- Holds the wheel of a swivelling front caster on a lawn mower.
- Datum: swivel axis at ground level; x forward, z up.
- Wheel: 80 across, axle at x = -20, z = 40. Over its end bushes it is 26 wide. It turns on a loose 6 mm pin.
- Stem: steel, 10 across, on the swivel axis. It starts at z = 86 and is knurled; a 15 mm collar begins at z = 107. Stem and fork must never part or turn on each other.
- The mower's floor is at z = 92. Above it only a pocket 22 wide is free round the axis. The fork turns endlessly.
- One landing: 160 N upward with 60 N rearward at the axle. Also 40 N sideways there.
- Sand, wet grass, -10 to 55 °C.
- 20,000 a year.

The stem's knurl is best used by moulding the fork round it: plastic fills the grooves, and no screw can work loose. Glass-filled nylon is tough enough for landings and doesn't rust.

Two legs of about 4 mm hang from a crown at z = 83 to 88. This leaves 3 mm over the wheel and 4 mm under the mower's floor. Between the legs there are about 26.4 mm at the axle, so the wheel has some 0.4 mm of side play.

Sideways load governs the legs. If one leg took all 40 N over the 43 mm up to the crown, it would see 1.7 N m. There it is about 43 mm wide and 4.5 mm thick, which gives 12 MPa. Lower down the leg narrows with the load.

A boss of 18 mm runs up the stem to its collar, giving 21 mm of grip and still turning freely in the pocket. The pin holes are 6.1 mm, formed by two slides. The legs are drafted to leave the mould downward.

The part in FreeCAD (millimetres):

```python
"""Caster fork."""

import math
import FreeCAD as App
import Part
from FreeCAD import Vector

CASTER_R = 40
TRAIL = 20
CASTER_PIN_D = 6
FORK_GAP, FORK_T, CROWN_Z, CROWN_T, FORK_BOSS_D, FORK_TOP = 26, 4, 83, 5, 18, 107
STEM_D, STEM_FOOT = 10, 86


def slope(angle):
    return math.tan(math.radians(angle))


def outline(corners):
    """A face in XY through corners (x, y) or (x, y, radius)."""
    points = [Vector(c[0], c[1], 0) for c in corners]
    edges, ends = [], []
    for i, (corner, p) in enumerate(zip(corners, points)):
        if len(corner) < 3:
            ends.append((p, p))
            continue
        r = corner[2]
        u = (points[i - 1] - p).normalize()
        v = (points[(i + 1) % len(points)] - p).normalize()
        half = u.getAngle(v) / 2
        reach = r / math.tan(half)
        start, end = p + u * reach, p + v * reach
        middle = p + (u + v).normalize() * (r / math.sin(half) - r)
        edges.append(Part.Arc(start, middle, end).toShape())
        ends.append((start, end))
    for (_, a), (b, _) in zip(ends, ends[1:] + ends[:1]):
        edges.append(Part.LineSegment(a, b).toShape())
    return Part.Face(Part.Wire(Part.sortEdges(edges)[0]))


def across(face, reach=300):
    """A side view (x, z), drawn right through along Y."""
    face.Placement = App.Placement(Vector(0, -reach, 0), App.Rotation(Vector(1, 0, 0), 90))
    return face.extrude(Vector(0, 2 * reach, 0))


def along(face, x0, x1):
    """A front view (y, z), drawn along X."""
    face.Placement = App.Placement(Vector(x0, 0, 0), App.Rotation(Vector(1, 1, 1), 120))
    return face.extrude(Vector(x1 - x0, 0, 0))


def make_stem_spigot():
    r = STEM_D / 2
    tip = Part.makeCone(r - 0.5, r, 0.5, Vector(0, 0, STEM_FOOT))
    shank = Part.makeCylinder(r, FORK_TOP - STEM_FOOT - 0.5, Vector(0, 0, STEM_FOOT + 0.5))
    return tip.fuse(shank)


top, inner, foot = CROWN_Z + CROWN_T, FORK_GAP / 2, CASTER_R - 9
side = outline([(-TRAIL - 11, top), (-TRAIL - 9, foot, 8), (-TRAIL + 5, foot, 8), (12, CROWN_Z - 8, 10), (12.5, top)])
front = outline([(-inner - FORK_T - 0.4, top), (-inner - FORK_T + 0.1, foot), (-inner - 0.3, foot), (0.2 - inner, CROWN_Z, 2),
                 (inner - 0.2, CROWN_Z, 2), (inner + 0.3, foot), (inner + FORK_T - 0.1, foot), (inner + FORK_T + 0.4, top)])

# moulded round the stem
fork = across(side).common(along(front, -50, 50))
boss_h = FORK_TOP - top
boss = Part.makeCone(FORK_BOSS_D / 2 + boss_h * slope(1), FORK_BOSS_D / 2, boss_h, Vector(0, 0, top))
fork = fork.fuse(boss).removeSplitter()
axle = Part.makeCylinder((CASTER_PIN_D + 0.1) / 2, 60, Vector(-TRAIL, -30, CASTER_R), Vector(0, 1, 0))
fork = fork.cut(make_stem_spigot()).cut(axle).removeSplitter()

result = fork
Part.show(result)
```
